Two of these upright plates hold a quadcopter's camera between them, one at each side. Datum: the upper face of the floor plate, z up; y runs forward from the frame's centre.

- Floor plate, 2.5 mm thick: one slot, 6 x 2.2 mm, at y = 63.2.
- Roof plate, 2 mm thick, underside at z = 28: the same slots at y = 38 and 63.2. It is screwed down onto posts of that height.
- Posts in the same row have their facing flats at y = 32.5 and 68.5.
- Camera: M2 pivot screw at y = 54.5, z = 17. A second M2 screw, 6.2 mm away and straight below when level, locks the angle. The nose must tilt up by at least 25°.
- Load: a 30 g camera at 80 m/s², so 1.2 N per plate, plus knocks.
- No rattle, and no screws of the plate's own.
- 10,000 a year.

The load is tiny, so the slots and the rattle decide the part. Sheet of 2 mm enters a 2.2 mm slot even when it runs 0.1 mm thick. I rout it from phenolic laminate and tumble it to break the edges.

One tab below and two above, each 5.8 mm long, locate the plate. It is 28.04 mm tall between its shoulders, 0.04 mm more than the posts, so the roof's screws clamp it against rattling. Spread in the posts' length can use up so small a margin, so the fit is to be tested. Reliefs at the tabs' roots let the shoulders seat, since the cutter leaves a radius there. The tab tips are rounded to find their slots.

The body runs from y = 33 to 68, which leaves 0.5 mm to each post. Shallow bays in all four edges take out mass. The pivot hole is a slot 2.2 mm wide and 3 mm high. Round it a curved slot of 6.2 mm radius sweeps 45° forward and up, more than the tilt asked for.

The model, in CadQuery:

```python
"""Camera plate, drawn lying flat: x here is the brief's y, y here is the brief's z, and z is the plate's thickness."""

import math
import cadquery as cq

ARM_T = 5.5
LOWER_T = 2.5
MIDDLE_T = 2.5
TOP_T = 2
CAMERA_T = 2
SHORT_STANDOFF = 20
LONG_STANDOFF = SHORT_STANDOFF + MIDDLE_T + ARM_T
TAB_PLAY = 0.2  # along and across, for sheet that is up to 0.1 over its thickness
TAB_LEAD = 0.4
TAB_REAR_Y = 38
TAB_FRONT_Y = 63.2
SLOT_L = 6
TAB_L = SLOT_L - TAB_PLAY
DOGBONE_R = 0.5  # clears the square corners of tabs and slots
DOGBONE = DOGBONE_R / math.sqrt(2)
CAMERA_REAR = 33
CAMERA_FRONT = 68
CAMERA_NIP = 0.04  # taller than the standoffs, so that the top plate's screws clamp it
CAMERA_H = LONG_STANDOFF + CAMERA_NIP
CAMERA_ROOT_R = 0.7
CAMERA_LOWER_BAY = [(39, 0, 2), (45.5, 3.6, 3), (51.5, 3.6, 3), (58, 0, 1)]
CAMERA_FRONT_BAY = [(CAMERA_FRONT, 6.3, 1), (63.5, 9, 2), (63.5, 18.8, 2), (CAMERA_FRONT, 21.2, 1)]
CAMERA_UPPER_BAY = [(58.8, CAMERA_H, 0.5), (52, 24.5, 3), (45, 24.5, 3), (42.2, CAMERA_H, 0.3)]
CAMERA_REAR_BAY = [(CAMERA_REAR, 20.8, 1), (39.3, 16, 2.5), (39.3, 10.3, 2.5), (CAMERA_REAR, 5.8, 1)]
PIVOT = (54.5, 17)
PIVOT_W = 2.2
PIVOT_L = 3
TILT_R = 6.2
TILT_ARC = 45


def blends(corners):
    """Round an outline, each corner's arc: its start, middle and end."""
    points, arcs = [cq.Vector(x, y) for x, y, _ in corners], []
    for k, corner in enumerate(points):
        come, go = (corner - points[k - 1]).normalized(), (points[(k + 1) % len(points)] - corner).normalized()
        radius = corners[k][2]
        half_turn = come.getAngle(go) / 2
        leg = radius * math.tan(half_turn)
        middle = corner + (go - come).normalized() * (radius / math.cos(half_turn) - radius)
        arcs.append((corner - come * leg, middle, corner + go * leg))
    return arcs


def rounded(corners):
    """The closed outline through the corners, each with its radius."""
    arcs = blends(corners)
    outline = cq.Workplane("XY").moveTo(arcs[-1][2].x, arcs[-1][2].y)
    for start, middle, end in arcs:
        outline = outline.lineTo(start.x, start.y).threePointArc(middle, end)
    return outline.close()


def tab(y, foot, height):
    """A tab's corners, from its rear root to its front root; a negative height points down."""
    tip = foot + height
    return [(y - TAB_L / 2, foot, CAMERA_ROOT_R), (y - TAB_L / 2, tip, TAB_LEAD), (y + TAB_L / 2, tip, TAB_LEAD),
            (y + TAB_L / 2, foot, CAMERA_ROOT_R)]


CAMERA_TABS = [(TAB_FRONT_Y, 0, -LOWER_T), *[(y, CAMERA_H, TOP_T - CAMERA_NIP) for y in (TAB_FRONT_Y, TAB_REAR_Y)]]
CAMERA_RELIEFS = [(y + end * (TAB_L / 2 + DOGBONE), foot + math.copysign(DOGBONE, height))
                  for y, foot, height in CAMERA_TABS for end in (1, -1)]


def camera_outline():
    lower, front, rear = (tab(*t) for t in CAMERA_TABS)
    return ([(CAMERA_REAR, 0, 0.5)] + CAMERA_LOWER_BAY + lower + [(CAMERA_FRONT, 0, 0.3)] + CAMERA_FRONT_BAY
            + [(CAMERA_FRONT, CAMERA_H, 0.3)] + front[::-1] + CAMERA_UPPER_BAY + rear[::-1]
            + [(CAMERA_REAR, CAMERA_H, 0.3)] + CAMERA_REAR_BAY)


def swing(radius, angle):
    """The point at a radius and an angle about the pivot."""
    a = math.radians(angle)
    return (PIVOT[0] + radius * math.cos(a), PIVOT[1] + radius * math.sin(a))


inner, outer = TILT_R - PIVOT_W / 2, TILT_R + PIVOT_W / 2
tilt_slot = (
    cq.Workplane("XY")
    .moveTo(*swing(outer, -90))
    .threePointArc(swing(outer, -90 + TILT_ARC / 2), swing(outer, -90 + TILT_ARC))
    .tangentArcPoint(swing(inner, -90 + TILT_ARC), relative=False)
    .threePointArc(swing(inner, -90 + TILT_ARC / 2), swing(inner, -90))
    .tangentArcPoint(swing(outer, -90), relative=False)
    .close()
    .extrude(CAMERA_T)
)

plate = (
    rounded(camera_outline())
    .extrude(CAMERA_T)
    .pushPoints(CAMERA_RELIEFS)
    .circle(DOGBONE_R)
    .cutBlind(CAMERA_T)
    .pushPoints([PIVOT])
    .slot2D(PIVOT_L, PIVOT_W, 90)
    .cutBlind(CAMERA_T)
    .cut(tilt_slot)
)

result = plate
```
